The base of a walking desk robot's head carries two hip housings below and a control board above. With x sideways from the middle, y rearward from the hip axis and heights from its underside, it meets: on each side, M3 threads from below at (39, 2), (39, 35), (60, 2) and (60, 28.5), a 15 × 5 mm key 2.4 mm high centred on (59.5, 15), and servo leads rising at (59.5, −7) and (18, 42), whose plugs need a 10 × 7 mm way; the board's screws at x ±45.5, y −41.5 and 25.5; the head shell's opening, 160.4 mm wide from y −58 to 57, with M3 threads 2.6 mm up at x ±75.5, y −48 and 44, in lugs that stand on the plate from x ±71.5 outward; and two M3 screws from the rear cover at x ±32, 7.5 mm up. A stalled hip twists its housing by 1.08 N m, a pulled plug loads the rear screws with 40 N, and we need 2 a year.

Everything bolts to this plate, so I print it in PLA on its underside, which leaves both hip seats flat. The shell's threads fix the thickness at 2.6 mm. Between the hip screws the weakest section crosses the two key slots: (159.6 − 31) × 2.6² ÷ 6 = 145 mm³. One stalled hip on its half of that gives 1,080 ÷ 73 = 15 MPa. Four ribs, 3 mm wide and 4.5 mm high, stiffen the plate between the hips.

Four 7 mm posts lift the board clear of ribs and hip screws. At the rear, two blocks hold brass inserts for the cover's screws, 20 N each under the plug's pull.

Each pair of leg leads comes up through a 12 × 9 mm hole, flared below so that its edge doesn't chafe them. A notched post behind the hole takes a cable tie, which keeps the leg's pull off the plugs. The shell's screws lie far apart, so their holes are 3.8 mm. Over such distances two prints differ by up to 0.6 mm. A plate 160 mm wide would have only 0.4 mm of play across the shell's opening and could jam by 0.2 mm, so this one is 159.6 mm wide: of its 0.8 mm of play, at least 0.2 mm is left.

The model, in CadQuery:

```python
"""Head floor. z = 0 is the head's middle, 65 mm above the floor's underside; y = 0 is the hip axis."""

import math
import cadquery as cq

WALL, PLAY, LEAD_IN = 2, 0.2, 0.5
PILOT_D = 2.3
PILOT_LEAD_IN = 0.3
CLEAR_D = 3.4
BOSS_D = 7
INSERT_D = 4
INSERT_DEPTH = 7.5
INSERT_BOSS = 8
WIDE_CLEAR_D = 3.8  # for screws far apart, whose distance scatters by 0.6 between two prints
PLUG_WAY = (10, 7)  # a servo plug passes
HEAD_H = 130
HEAD_FRONT = -60
HEAD_BACK = 57
FLANGE_Y = HEAD_FRONT + WALL
FLOOR_W, FLOOR_T = 159.6, 2.6  # 0.8 of play in the shell's opening, for the same scatter of 0.6
FLOOR_Z = -HEAD_H / 2 + FLOOR_T
FLOOR_RIBS, FLOOR_RIB_T, FLOOR_RIB_H = (-20, 8.5, 21.5, 48.5), 3, 4.5
LUG_X = 71.5
FLOOR_SCREWS = [(x, y) for x in (-75.5, 75.5) for y in (-48, 44)]
REAR_SCREWS_IN_FLOOR = [(x, -57.5) for x in (-32, 32)]  # they take the pull of the supply plug
BOARD_Y = -8
BOARD_RISE = 7
BOARD_HOLES = [(x, y) for x in (-45.5, 45.5) for y in (-33.5, 33.5)]
BARREL_OUT = 67
HIP_SCREWS = [(39, 2), (39, 35), (60, 2), (60, 28.5)]
HIP_KEY = (52, BARREL_OUT, 12.5, 17.5)
HIP_LEAD, LEG_LEAD, LEG_LEAD_HOLE = (59.5, -7), (18, 42), (12, 9)  # holes in the head's floor
TIE_POST = (8.6, 4, 12)
TIE_Z = 6
TIE_W = 2.5
TIE_NOTCH = 0.6
TIE_Y = LEG_LEAD[1] + LEG_LEAD_HOLE[1] / 2


def side(x):
    """Coordinates (y, z); extrudes toward +x."""
    return cq.Workplane("YZ", origin=(x, 0, 0))


def front(y):
    """Coordinates (x, z); extrudes toward -y."""
    return cq.Workplane("XZ", origin=(0, y, 0))


def level(z):
    """Coordinates (x, y); extrudes upward."""
    return cq.Workplane("XY", origin=(0, 0, z))


def rounded(w, h, r):
    return cq.Sketch().rect(w, h).vertices().fillet(r)


def pilots(plane, at, depth, d=PILOT_D):
    """Pilot holes for tapping screws or inserts, with their lead-in on the plane."""
    holes = plane.pushPoints(at).circle(d / 2).extrude(depth)
    for x, y in at:
        lead_in = (
            plane.center(x, y)
            .circle(d / 2 + PILOT_LEAD_IN)
            .workplane(offset=math.copysign(PILOT_LEAD_IN, depth))
            .circle(d / 2)
            .loft()
        )
        holes = holes.union(lead_in)
    return holes


# the chassis: both hips hang under it and the board stands on it
posts = [(x, y + BOARD_Y) for x, y in BOARD_HOLES]
(_, deep, high), notch_top = TIE_POST, TIE_Z + TIE_W + PLAY
tie_post = [(0, 0), (deep, 0), (deep, TIE_Z), (deep - TIE_NOTCH, TIE_Z), (deep - TIE_NOTCH, notch_top), (deep, notch_top + TIE_NOTCH), (deep, high), (0, high)]

floor = (
    level(FLOOR_Z)
    .center(0, (FLANGE_Y + HEAD_BACK) / 2)
    .rect(FLOOR_W, HEAD_BACK - FLANGE_Y - 2 * PLAY)
    .extrude(-FLOOR_T)
)
floor = floor.union(
    level(FLOOR_Z)
    .pushPoints([(0, y) for y in FLOOR_RIBS])
    .rect(2 * (LUG_X - WALL), FLOOR_RIB_T)
    .extrude(FLOOR_RIB_H)
)
floor = floor.union(level(FLOOR_Z).pushPoints(posts).circle(BOSS_D / 2).extrude(BOARD_RISE))
floor = floor.cut(pilots(level(FLOOR_Z + BOARD_RISE), posts, -BOARD_RISE - FLOOR_T))

for x, z in REAR_SCREWS_IN_FLOOR:
    bottom, top = -HEAD_H / 2, z + INSERT_BOSS / 2 + LEAD_IN
    floor = floor.union(
        front(HEAD_BACK)
        .center(x, (bottom + top) / 2)
        .rect(INSERT_BOSS, top - bottom)
        .extrude(INSERT_DEPTH + WALL)
    )
floor = floor.cut(pilots(front(HEAD_BACK), REAR_SCREWS_IN_FLOOR, INSERT_DEPTH, INSERT_D))

x0, x1, y0, y1 = HIP_KEY
key_w, key_h = x1 - x0 + 2 * PLAY, y1 - y0 + 2 * PLAY
for s in (-1, 1):
    key_way = level(FLOOR_Z - FLOOR_T).center(s * (x0 + x1) / 2, (y0 + y1) / 2)
    floor = floor.cut(key_way.rect(key_w, key_h).extrude(FLOOR_T))
    floor = floor.cut(
        key_way.rect(key_w + 2 * LEAD_IN, key_h + 2 * LEAD_IN)
        .workplane(offset=LEAD_IN)
        .rect(key_w, key_h)
        .loft()
    )
    floor = floor.cut(
        level(FLOOR_Z)
        .pushPoints([(s * x, y) for x, y in HIP_SCREWS])
        .circle(CLEAR_D / 2)
        .extrude(-FLOOR_T)
    )
    floor = floor.cut(
        level(FLOOR_Z)
        .center(s * HIP_LEAD[0], HIP_LEAD[1])
        .placeSketch(rounded(*PLUG_WAY, 1.5))
        .extrude(-FLOOR_T)
    )
    floor = floor.union(
        side(s * LEG_LEAD[0])
        .polyline([(TIE_Y + y, FLOOR_Z + z) for y, z in tie_post])
        .close()
        .extrude(TIE_POST[0] / 2, both=True)
    )
    way = level(FLOOR_Z - FLOOR_T).center(s * LEG_LEAD[0], LEG_LEAD[1])
    floor = floor.cut(way.placeSketch(rounded(*LEG_LEAD_HOLE, 1.5)).extrude(FLOOR_T))
    floor = floor.cut(
        way.placeSketch(
            rounded(*[size + 2 for size in LEG_LEAD_HOLE], 2.5),
            rounded(*LEG_LEAD_HOLE, 1.5).moved(cq.Location(cq.Vector(0, 0, 1.2))),
        ).loft()
    )

floor = floor.cut(level(FLOOR_Z).pushPoints(FLOOR_SCREWS).circle(WIDE_CLEAR_D / 2).extrude(-FLOOR_T))

result = floor
```
